- Links piston and arm in a swing clamp; it slides 21.3 mm and turns 90°. Datum: the arm's underside, down negative.
- Arm: 24 mm high, with a 12.5 mm hole and, from below, a cross groove 12.55 wide and 6.5 deep. A 12 mm high M12 lock nut, tightened to 16.7 kN, holds it.
- A 4 mm seat ring lies under the arm; its opening is 17.5 mm round, cut to 13.5 mm across.
- Bearings and seals: 18 mm bore. Lip seals slide on from the top. With the rod down, the fixed guide round its foot bears from −139.1 to −116.4 mm, and the floor under the foot lies at −153.6 mm.
- A 6 mm pin, fixed across the piston, must turn the rod 90° over 15 mm. With the arm closed it lies at −106.9 mm. Seen from above, it moves anticlockwise relative to the rod as it rises, from 45° before to 45° after the arm groove's direction.
- At −144.8 mm a cross pin, 10 mm wide and 9.8 high with a round back, lies parallel to the groove. It pushes the rod up with 1,350 N in closing and pulls it down with 1,550 N in opening.
- Spindle load: 1,340 N at 65 mm. 1,500 a year.

Bending is 87 N m, which on 17.93 mm makes about 154 MPa. The surface also has to resist a sliding pin and a hard guide. That suits 16MnCr5: turned, milled, case-hardened, ground, and hard chromed where it runs in seals. The stud is masked from the carburising, as a hard thread could crack under the nut's pull.

The helical slot goes right through, 6.2 mm wide with 60 mm lead, so the pin pushes on both sides at once. Its centreline stays within 45° of the groove's direction, away from the fibres that the arm's moment loads most.

The foot is a fork, 10.05 mm wide. Its round root rests on the cross pin's back, so the closing thrust passes by contact; a 4 mm spring pin takes the opening pull in double shear. The prongs reach 3 mm below the pin and keep the foot guided.

At the head, two flats 12.5 mm apart turn the arm, a 12.45 mm shank centres it and an M12 stud clamps it. The roots are rounded, R0.5 at the flats and R1 at the shank. A slim taper below the shoulder leads the seals on.

The model, in CadQuery:

```python
"""Rod, foot down on z = 0; the arm's underside lies at z = 152.7.

Heights named _Z are above the clamp's base, with the rod down. The cam pin is the one across the piston.
The guide pin is the cross pin at the rod's foot; rollers on its ends run in tracks in the guide.
"""

from math import atan2, cos, pi, radians, sin, tan
import cadquery as cq

STROKE = 20  # guided straight
SWING = 90
SWING_TRAVEL = 15  # piston travel that makes the swing
HELIX_LEAD = SWING_TRAVEL * 360 / SWING
EDGE_R = 0.5  # on the guide pin's sole and on the track's corner that it leaves
TRACK_PLAY, SOLE_CLEAR = 0.2, 0.1  # of the rollers in their tracks; of the sole over the floor while they carry
ROD_TRAVEL = STROKE + 2 * EDGE_R + TRACK_PLAY + SOLE_CLEAR  # the edges and the play come on top of the straight stroke
LEAD_IN = 0.5
PIN_D = 6  # cam pin
BUMPER_T = 2
BUMPER_SUNK = 1
GUIDE_Z = 11
GUIDE_H = 35.7
ROLLER_D = 10
GUIDE_PIN_Z = 16.8
GUIDE_PIN_W = ROLLER_D
SOLE_AT = ROLLER_D / 2 - SOLE_CLEAR  # sole and back lie this far from the rollers' axis
SPRING_PIN_D = 4
PISTON_Z = GUIDE_Z + GUIDE_H + BUMPER_T - BUMPER_SUNK
CAM_PIN_AT = 7
ARM_OPEN_Z = 182.9
ARM_Z = ARM_OPEN_Z - ROD_TRAVEL
ARM_SQUARE = 24
FLATS_AF, NOTCH_DEPTH = 12.5, 6.5
ARM_HOLE_D = 12.5  # reamed
NUT_H = 12
ROD_BORE = 18
ROD_D = ROD_BORE - 0.07  # before its 15 microns of chrome
PRONG_L, STUD_PROUD = 3, 1.7  # the fork reaches below the guide pin, and so never leaves the guide's bore
ROD_Z = GUIDE_PIN_Z - SOLE_AT - PRONG_L
ROD_TOP_Z = ARM_Z + ARM_SQUARE + NUT_H + STUD_PROUD
ROD_L = ROD_TOP_Z - ROD_Z
ARM_SEAT_H = 4
SHOULDER_AT = ARM_Z - ARM_SEAT_H - ROD_Z
TANG_D, FLAT_ROOT_R, SHANK_ROOT_R = 17.4, 0.5, 1
TANG_TO = ARM_Z + NOTCH_DEPTH - SHANK_ROOT_R - 0.1 - ROD_Z
SHANK_D, SHANK_TO = ARM_HOLE_D - 0.05, ARM_Z + 19 - ROD_Z  # centres the arm
STUD_D = 12
STUD_CHAMFER = 1.2
CENTRE_D = 3.5
ROD_LEAD_IN = ((ROD_D - TANG_D) / 2, 1.2)  # radial and axial, for the seals
CROSS_HOLE_AT = GUIDE_PIN_Z - ROD_Z
FORK_W, FORK_DEPTH = GUIDE_PIN_W + 0.05, CROSS_HOLE_AT + SOLE_AT
HELIX_FROM = PISTON_Z + CAM_PIN_AT - ROD_Z
HELIX_W = PIN_D + 0.2


def half_section(*corners):
    """The half section of a round piece, from (diameter, height) corners."""
    return cq.Workplane("XZ").polyline([(d / 2, z) for d, z in corners]).close()


def helix_outline(x):
    """The section at x of the room that the cam pin sweeps as it turns and rises through the rod."""
    radius, rise, end = HELIX_W / 2, HELIX_LEAD / (2 * pi), radians(SWING / 2)
    middle = HELIX_FROM + SWING_TRAVEL / 2
    steps = [k / 8 for k in range(9)]

    def on_pin(turn, around):
        return cq.Vector(
            x,
            x * tan(turn) + radius * cos(around) / cos(turn),
            middle + rise * turn + radius * sin(around),
        )

    def contact(turn, side):
        """Where round the pin it touches the flank on that side."""
        around = 0
        for _ in range(12):
            around = atan2(-(x + side * radius * cos(around) * sin(turn)) / cos(turn), rise)
        return around if side > 0 else around + pi

    rim = []
    for side in (1, -1):
        turns = [side * end * (2 * s - 1) for s in steps]
        rim.append(cq.Edge.makeSpline([on_pin(turn, contact(turn, side)) for turn in turns]))
        first = contact(turns[-1], side)
        span = (contact(turns[-1], -side) - first) % (2 * pi)
        rim.append(cq.Edge.makeSpline([on_pin(turns[-1], first + span * s) for s in steps]))
    return cq.Wire.assembleEdges(rim)


rod = half_section(
    (0, 0), (ROD_D - 2 * LEAD_IN, 0), (ROD_D, LEAD_IN), (ROD_D, SHOULDER_AT - ROD_LEAD_IN[1]),
    (TANG_D, SHOULDER_AT), (TANG_D, TANG_TO - LEAD_IN), (TANG_D - 2 * LEAD_IN, TANG_TO),
    (SHANK_D, TANG_TO), (SHANK_D, SHANK_TO - LEAD_IN), (STUD_D, SHANK_TO),
    (STUD_D, ROD_L - STUD_CHAMFER), (STUD_D - 2 * STUD_CHAMFER, ROD_L),
    (CENTRE_D, ROD_L), (0, ROD_L - CENTRE_D / 2 / tan(radians(30))),
).revolve(360, (0, 0, 0), (0, 1, 0))
step = rod.edges("%CIRCLE").filter(lambda e: abs(e.Center().z - TANG_TO) < 0.01)
rod = step.sort(lambda e: e.radius())[0].fillet(SHANK_ROOT_R)

# Two flats that drive the arm, with round roots
flats = (
    cq.Workplane("YZ", origin=(0, 0, SHOULDER_AT + ARM_SQUARE / 2))
    .rarray(FLATS_AF + ROD_BORE, 1, 2, 1)
    .rect(ROD_BORE, ARM_SQUARE)
    .extrude(ROD_BORE, both=True)
    .edges("|X")
    .fillet(FLAT_ROOT_R)
)
rod = rod.cut(flats)

# Helical slot, and the fork for the guide pin with the hole for its spring pin
helix = cq.Solid.makeLoft([helix_outline(x) for x in range(-10, 11, 2)])
fork = cq.Workplane("YZ").slot2D(2 * FORK_DEPTH, FORK_W, 90).extrude(ROD_BORE, both=True)
cross_hole = (
    cq.Workplane("XZ")
    .center(0, CROSS_HOLE_AT)
    .circle(SPRING_PIN_D / 2)
    .extrude(ROD_BORE, both=True)
)
rod = rod.cut(cq.Workplane(obj=helix)).cut(fork).cut(cross_hole)

result = rod
```
